The electronics and tilt drive of an outdoor camera head need a lid against snow and spray at –40 °C. From the pan axis at the underside of the head's floor, that floor reaches from x = –90.6 to 95.6 mm and to y = ±55.6 mm, is 12 mm thick, and takes two M4 screws in each end at y = ±36, z = 6 mm. Two uprights, 96 mm wide with round tops about a tilt axis at z = 68 mm, have outer faces at y = ±60 mm and stay visible. Sponge tape, 1.4 mm when squeezed, seals the lid to floor and uprights. The tilt drive fills the middle up to z = 111 mm. A service plate, 94 × 38 mm, is screwed to the back, centred at z = 148 mm, by four 2.9 mm screws at ±39 and ±11 mm. Moving camera housings pass at y = –62 and +84 mm. Ten a year.

A closed box with side cut-outs and inner pads would need a complex mould; ten a year go to powder-printed PA12 with 3 mm walls.

The outside is 195 × 120 mm, which puts the walls 1.4 mm off the floor plate for the tape. The sides end flush with the uprights at ±60 mm, 2 mm from the nearer camera housing. An arched opening in each side follows its upright with the same 1.4 mm gap.

The main roof is at 124 mm, above the tilt drive. The service opening has to sit higher, so a crown rises to 176 mm at the back and slopes down forward. The opening is 64 × 24 mm, and four deep pads round it give the screws something to bite.

At the four M4 screws, 8 mm pads reach in to within 0.3 mm of the floor plate. The screws clamp these pads, so the tape is squeezed to a set thickness and not crushed.

The model, in FreeCAD:

```python
"""Head cover."""

import math
import FreeCAD as App
import Part
from FreeCAD import Vector


def grid(xs, ys):
    return [(x, y) for x in xs for y in ys]


PRINT_WALL = 3
TAPE_GAP = 1.4
HEAD_Z = 912
TILT_Z = 980
HEAD_BACK, HEAD_FRONT, HEAD_HALF, HEAD_H, HEAD_R = -95, 100, 60, 124, 12
CROWN, CROWN_HALF = [(-90, 176, 8), (6, 176, 30), (78, 124, 0)], 55  # side view of the raised lid, from the head's underside
CROWN_PLATE_Z = 148
CROWN_SCREWS = grid((-39, 39), (-11, 11))
CROWN_PORT = (64, 24)
BASE_T = 12
CHEEK_W = 96
COVER_SCREWS = (-36, 36)
PAD_D = 8
PAD_PLAY = 0.3
TILT_UP = TILT_Z - HEAD_Z


def rounded(corners):
    """A face in the xz plane from corners (x, z, radius); radius 0 stays sharp."""
    points = [Vector(x, 0, z) for x, z, _ in corners]
    ends = []
    for k, here in enumerate(points):
        radius = corners[k][2]
        back, on = [(points[j % len(points)] - here).normalize() for j in (k - 1, k + 1)]
        half = back.getAngle(on) / 2
        reach = radius / math.tan(half)
        middle = here + (back + on).normalize() * (radius / math.sin(half) - radius)
        ends.append((here + back * reach, middle, here + on * reach))
    edges = []
    for (start, middle, end), following in zip(ends, ends[1:] + ends[:1]):
        if (end - start).Length > 1e-6:
            edges.append(Part.Arc(start, middle, end).toShape())
        edges.append(Part.LineSegment(end, following[0]).toShape())
    return Part.Face(Part.Wire(edges))


def inward(corners, k):
    """The inward normals of the two sides that meet at a corner of a clockwise outline."""
    before, here, after = [Vector(*corners[j % len(corners)][:2], 0) for j in (k - 1, k, k + 1)]
    return [Vector(side.y, -side.x, 0).normalize() for side in (here - before, after - here)]


def moved_in(corners, distance):
    """The corners of an outline whose sides are moved inward."""
    result = []
    for k, (x, y, radius) in enumerate(corners):
        a, b = inward(corners, k)
        turn = a.cross(b).z
        result.append((x + distance * (b.y - a.y) / turn, y + distance * (a.x - b.x) / turn, radius and max(radius - distance, 1)))
    return result


CLEAR = {2.5: 2.9, 3: 3.4, 4: 4.5, 5: 5.5, 6: 6.6, 8: 9, 10: 11, 12: 13.5}  # ISO 273 medium


def cover_screws():
    """Each screw's point on the outside and its direction into the head."""
    return [(Vector(x, y, BASE_T / 2), Vector(way, 0, 0)) for x, way in ((HEAD_BACK, 1), (HEAD_FRONT, -1)) for y in COVER_SCREWS]


def cheek_outline(grow=0.0):
    """About the tilt axis."""
    half = CHEEK_W / 2 + grow
    low = -TILT_UP - grow
    left, right = Vector(-half, 0, 0), Vector(half, 0, 0)
    arc = Part.Arc(right, Vector(0, 0, half), left).toShape()
    sides = Part.makePolygon([left, Vector(-half, 0, low), Vector(half, 0, low), right])
    return Part.Face(Part.Wire([arc] + sides.Edges))


def extruded_both(face, amount):
    """A face in the xz plane, extruded along y to both sides."""
    return face.translated(Vector(0, -amount, 0)).extrude(Vector(0, 2 * amount, 0))


def head_form(inset):
    back, slope_end = CROWN[0][0], CROWN[-1][0]
    body = Part.makeBox(
        HEAD_FRONT - HEAD_BACK - 2 * inset,
        2 * (HEAD_HALF - inset),
        HEAD_H,
        Vector(HEAD_BACK + inset, -HEAD_HALF + inset, -inset),
    )
    body = body.makeFillet(HEAD_R - inset, [e for e in body.Edges if e.BoundBox.ZLength > 1])
    body = body.makeFillet(4 - inset, [e for e in body.Edges if e.CenterOfMass.z > HEAD_H - inset - 0.1])

    outline = [(back, HEAD_H - 20, 0), *CROWN, (slope_end, HEAD_H - 20, 0)]
    crown = extruded_both(rounded(moved_in(outline, inset)), CROWN_HALF - inset)
    crown = crown.makeFillet(7 - inset, [e for e in crown.Edges if abs(e.CenterOfMass.y) > 1 and e.BoundBox.ZMax > HEAD_H + 5])
    return body.fuse(crown).removeSplitter()


cover = head_form(0).cut(head_form(PRINT_WALL))

cheek = extruded_both(cheek_outline(TAPE_GAP), HEAD_HALF)
cover = cover.cut(cheek.translated(Vector(0, 0, TILT_UP)))

pads, holes = [], []
for point, into in cover_screws():
    # the screw clamps this pad, not the tape
    pads.append(Part.makeCylinder(PAD_D / 2, PRINT_WALL + TAPE_GAP - PAD_PLAY - 1, point + into, into))
    holes.append(Part.makeCylinder(CLEAR[4] / 2, PRINT_WALL + TAPE_GAP, point, into))

crown_back = Vector(CROWN[0][0], 0, CROWN_PLATE_Z)
port_w, port_h = CROWN_PORT
port = Part.makeBox(PRINT_WALL, port_w, port_h, crown_back - Vector(0, port_w / 2, port_h / 2))
port = port.makeFillet(5, [e for e in port.Edges if e.BoundBox.XLength > 1])
holes.append(port)

for y, z in CROWN_SCREWS:
    point, into = crown_back + Vector(0, y, z), Vector(1, 0, 0)
    pads.append(Part.makeCylinder(PAD_D / 2, 10, point + into, into))
    holes.append(Part.makeCylinder(2.3 / 2, 9, point, into))

cover = cover.fuse(pads).removeSplitter()
cover = cover.cut(holes).removeSplitter()

result = cover
Part.show(result)
```
